Eight spring-loaded cylinders of a pipette rest on this plate, in a row at 9 mm pitch, and must return to centre after each push. Their barrels are 7 mm across under a flange of 8.4 mm; the upper edge of its 45° underside lies in the datum plane. Four posts from above, 4.5 mm at the end with 1.9 mm screw holes, reach 0.8 mm below the datum at (0, ±6.2), (27, 6.2) and (-27, -6.2). Two 2.5 mm shafts at (9, 6.2) and (-9, -6.2) end 1 mm below it, each inside a spring of 4.6 mm bore that pushes down with 12 N. Two 2.5 mm rods slide through at (-27, 6.2) and (27, -6.2). All loads together reach about 70 N. The housing is 74 x 19 mm inside; a moving tray below stays 7 mm under the datum, its rim 4 mm. Autoclaved at 121 °C; 12,000 a year.

The pitch of the cones is set here, so all eight seats belong in one moulding, of PP-GF30 for the steam. Each seat is a 45° cone over a 7.14 mm hole: the flange centres itself as the spring presses it down.

The plate is 73.6 x 18.9 mm and only 2 mm thick, and the seats leave little of it between them. Two ribs, 4 mm deep and 1.1 mm wide, run along the row underneath to stiffen it. They are broken at the posts to make room for the screw heads.

Four tight post seats would fight over shrinkage. The one at (0, 6.2) is round and locates; the one at (27, 6.2) is a slot in line with it; the other two have 0.4 mm of room.

Pips 5 mm high centre the springs and hold the shafts 6 mm deep, one gripped at 2.475 mm and one free at 2.75 mm. The rods have 2.8 mm holes.

CAD program (FreeCAD, mm):

```python
"""Lower comb. Its conical seats centre the cylinders; the guide shafts and the return springs stand on it.
z = 0 is the plate's underside; the datum plane is its top, at z = 2."""

import math
import FreeCAD as App
import Part
from FreeCAD import Vector

DRAFT = 0.6
LEAN = math.tan(math.radians(DRAFT))
CLEAR = 2.4
CHANNELS = 8
PITCH = 9
CHANNEL_X = [(k - (CHANNELS - 1) / 2) * PITCH for k in range(CHANNELS)]
HEAD_W, HEAD_T, HEAD_R, HEAD_WALL = 77, 22, 6, 1.5
ROOM_T = HEAD_T - 2 * HEAD_WALL
POCKET_Y = 6.2
GUIDES, RODS = ([(s * k * PITCH, s * POCKET_Y) for s in (1, -1)] for k in (1, -3))
POSTS = [(s * k * PITCH, s * POCKET_Y) for k in (0, 3) for s in (1, -1)]
LOWER_COMB_Z = 68.5
UPPER_COMB_Z = 84.5
COMB_T = 2
POST_D = 4.8
SPIGOT = 0.8
SPIGOT_PLAY = 0.04
SPIGOT_ROOM = 0.4
FLANGE_Z = LOWER_COMB_Z + COMB_T
FLANGE_R = 4.2
BARREL_R = 3.5
BARREL_PLAY = 0.07
CROSSBAR_Z = 119
CROSSBAR_T = 3
ROD_HOLE = 2.8
GUIDE_D = 2.5
GUIDE_Z = LOWER_COMB_Z + 1
GUIDE_SEATS = [GUIDE_D - 0.025, GUIDE_D + 0.25]  # one shaft is gripped; the other floats, so that what slides on the two cannot bind
RETURN_SPRING = (0.6, 5.8, 37, 84, CROSSBAR_Z + CROSSBAR_T - FLANGE_Z)  # wire, outside, active coils, free length, fitted length


def rod(d, length, at):
    return Part.makeCylinder(d / 2, length, Vector(*at))


def post(d, length, at):
    """A boss or a core pin with draft, d across at its root."""
    return Part.makeCone(d / 2, d / 2 - LEAN * length, length, Vector(*at))


def comb_plate():
    width, depth = HEAD_W - 2 * HEAD_WALL - 0.4, ROOM_T - 0.1
    plate = Part.makeBox(width, depth, COMB_T, Vector(-width / 2, -depth / 2, 0))
    corners = [e for e in plate.Edges if e.BoundBox.ZLength > COMB_T / 2]
    plate = plate.makeFillet(HEAD_R - HEAD_WALL, corners)
    return plate.cut([rod(ROD_HOLE, COMB_T, (x, y, 0)) for x, y in RODS])


def rib(x0, x1, y, width, height):
    """A rib under the plate, from x0 to x1, with draft on all sides."""
    wires = []
    for z, inset in ((0, 0), (-height, LEAN * height)):
        left, right = x0 + inset, x1 - inset
        front, back = y - width / 2 + inset, y + width / 2 - inset
        wires.append(Part.makePolygon([
            Vector(left, front, z),
            Vector(right, front, z),
            Vector(right, back, z),
            Vector(left, back, z),
            Vector(left, front, z),
        ]))
    return Part.makeLoft(wires, True, True)


def slot(length, width, height, at):
    """An upright slot along x, length overall."""
    x, y, z = at
    r = width / 2
    c = (length - width) / 2
    a, b = Vector(x - c, y - r, z), Vector(x + c, y - r, z)
    d, e = Vector(x + c, y + r, z), Vector(x - c, y + r, z)
    outline = Part.Wire([
        Part.LineSegment(a, b).toShape(),
        Part.Arc(b, Vector(x + c + r, y, z), d).toShape(),
        Part.LineSegment(d, e).toShape(),
        Part.Arc(e, Vector(x - c - r, y, z), a).toShape(),
    ])
    return Part.Face(outline).extrude(Vector(0, 0, height))


def spigot_seat(d, length, x, y, room=(0, 0)):
    """A recess for the end of a post, and the hole for its screw; both give way by that room along x and y."""
    steps = []
    for wide, z in ((d - 2 * LEAN * (length - SPIGOT) + SPIGOT_PLAY, COMB_T - SPIGOT), (CLEAR, 0)):
        if room[0] > room[1]:
            steps.append(slot(wide + room[0], wide + room[1], COMB_T - z, (x, y, z)))
        else:
            steps.append(rod(wide + room[0], COMB_T - z, (x, y, z)))
    return steps[0].fuse(steps[1])


POST_L = UPPER_COMB_Z - FLANGE_Z + SPIGOT

guide = BARREL_R + BARREL_PLAY
comb = comb_plate()

# ribs, broken at the screws
ribs = []
rib_end = CHANNEL_X[-1] + 2
for s in (1, -1):
    screws = sorted(x for x, y in POSTS if s * y > 0)
    starts = [-rib_end] + [x + 5.2 / 2 for x in screws]
    stops = [x - 5.2 / 2 for x in screws] + [rib_end]
    for x0, x1 in zip(starts, stops):
        ribs.append(rib(x0, x1, s * (guide + 0.65), 1.1, 4))
comb = comb.multiFuse(ribs).removeSplitter()

for x in CHANNEL_X:
    flare = FLANGE_R - guide
    comb = comb.cut(Part.makeCylinder(guide, COMB_T, Vector(x, 0, 0)))
    comb = comb.cut(Part.makeCone(guide, FLANGE_R, flare, Vector(x, 0, COMB_T - flare)))

for (x, y), seat in zip(GUIDES, GUIDE_SEATS):
    comb = comb.fuse(post(RETURN_SPRING[1] - 2 * RETURN_SPRING[0] - 0.1, 5, (x, y, COMB_T)))
    comb = comb.cut(rod(seat, 8, (x, y, GUIDE_Z - LOWER_COMB_Z)))

centred, slotted, free = (0, 0), (SPIGOT_ROOM, 0), (SPIGOT_ROOM, SPIGOT_ROOM)  # a round seat and a slot in line with it set the plate to the posts
for (x, y), room in zip(POSTS, (centred, free, slotted, free)):
    comb = comb.cut(spigot_seat(POST_D, POST_L, x, y, room))

result = comb.removeSplitter()
Part.show(result)
```
